This pin is the shoulder joint of a toy robot's arm. It passes through three beams side by side: arm, body upright, arm. Each beam is 9.9 mm thick and they sit on a 10 mm pitch. Their holes are in line, 5.0 mm in the middle of each beam and 5.08 mm near its faces, with a 6.6 mm counterbore 0.85 mm deep at both faces. In the upright, another 5.0 mm hole crosses this one squarely at mid-length. Nothing may stand out beyond the outer beams.

The arm's weight makes up to 7 N mm about the pin. The arm must stay where a child puts it while the robot drives, yet turn easily by hand, so aim for 30 to 100 N mm of friction. A child pushes the pin in by thumb and pulls it out again many times. It must not creep out as the arm swings. Indoor use. We need 60,000 a year.

The friction has to come from the pin itself, and it must survive the spread of moulded holes. A solid oversize pin would jam in one hole and turn loosely in the next. I make it a spring instead: a tube 5.2 mm outside, slit 1.3 mm wide along its whole length, so that the C closes by up to 0.2 mm in the holes and presses on all three beams.

Acetal suits it, being springy and slippery. The bore is 3.7 mm at the ends and narrows by draft to 3.3 mm in the middle, where two cores meet. That leaves a wall of 0.75 to 0.93 mm.

A 6.2 mm collar, 1.7 mm long, sits in the facing counterbores of two beams and fixes the pin endways. Lips 5.8 mm across snap into the outer counterbores. A second slit, 8 mm deep, frees two fingers at each end. The length is 29.9 mm, flush with the outer beams. I estimate 50 N mm; that and its fading with time need a test.

CAD program (build123d, mm):

```python
"""Friction pin."""

import math
from build123d import *

PITCH = 10
HALF = PITCH / 2
DRAFT = 0.7
PIN_D = 4.9
PIN_RIBS = 5.08, 0.6  # diameter over the four ribs of a plain pin, and their radius; this pin has none
FRICTION_PIN = 5.2, 3.7  # outside and bore of a C-section that springs against all three beams with about 0.05 N m
PIN_BORE = 2.8
PIN_SLIT = 1.3
PIN_SLIT_LENGTH = 8
LIP = 0.45  # a side, above PIN_D; 0.3 above this thicker pin
LIP_RAMPS = 0.5, 0.3  # lengths of lead-in and back: about 20 N on, 30 N off
COLLAR = 6.2
COLLAR_LENGTH = 1.7
HIGH = Align.CENTER, Align.CENTER, Align.MAX
CUT = Mode.SUBTRACT
FLIP = Rot(X=180)


def slope(height, degrees=DRAFT):
    return height * math.tan(math.radians(degrees))


def turned(*points):
    """A body of revolution about Z through (radius, z) points."""
    with BuildPart() as body:
        with BuildSketch(Plane.XZ):
            Polygon(*points, align=None)
        revolve(axis=Axis.Z)
    return body.part


def pin_bore(cells, bore, beyond=1):
    """Two drafted cores that meet in the middle of a pin."""
    reach = cells * HALF + beyond
    waist = bore / 2 - slope(cells * HALF)
    return Pos(Z=(cells - 2) * HALF) * turned((0, -reach), (waist + slope(reach), -reach), (waist, 0), (waist + slope(reach), reach), (0, reach))


def slit_pin(cells, diameter=PIN_D, bore=PIN_BORE, ribbed=True):
    """A pin along Z. Its collar lies on the origin, one cell below it and the other cells above; each end has two fingers with a ramped lip."""
    reach, (lead, back) = PITCH - 0.05, LIP_RAMPS
    length = (cells - 2) * PITCH + 2 * (reach - lead)
    ends = [Pos(Z=(cells - 2) * PITCH + reach), Pos(Z=-reach) * FLIP]
    with BuildPart() as lip:
        with BuildSketch(Plane.XY.offset(-lead)) as crest:
            SlotOverall(PIN_D + 2 * LIP, PIN_D - 0.1)
        for ramp in (lead, -back):
            extrude(crest.sketch, ramp, taper=math.degrees(math.atan2(LIP + 0.03, abs(ramp))))
    with BuildPart() as body:
        with Locations((0, 0, (cells - 2) * HALF)):
            Cylinder(diameter / 2, length)
            if ribbed:
                with PolarLocations(PIN_RIBS[0] / 2 - PIN_RIBS[1], 4, 45):
                    Cylinder(PIN_RIBS[1], length)
        Cylinder(COLLAR / 2, COLLAR_LENGTH)
        with Locations(*ends):
            add(lip.part)
            Box(PIN_SLIT, COLLAR, PIN_SLIT_LENGTH, align=HIGH, mode=CUT)
        add(pin_bore(cells, bore), mode=CUT)
    return body.part


with BuildPart() as pin:
    add(slit_pin(3, *FRICTION_PIN, ribbed=False))
    with Locations((0, COLLAR / 2, HALF)):
        Box(PIN_SLIT, COLLAR, 3 * PITCH, mode=CUT)

result = pin.part
```
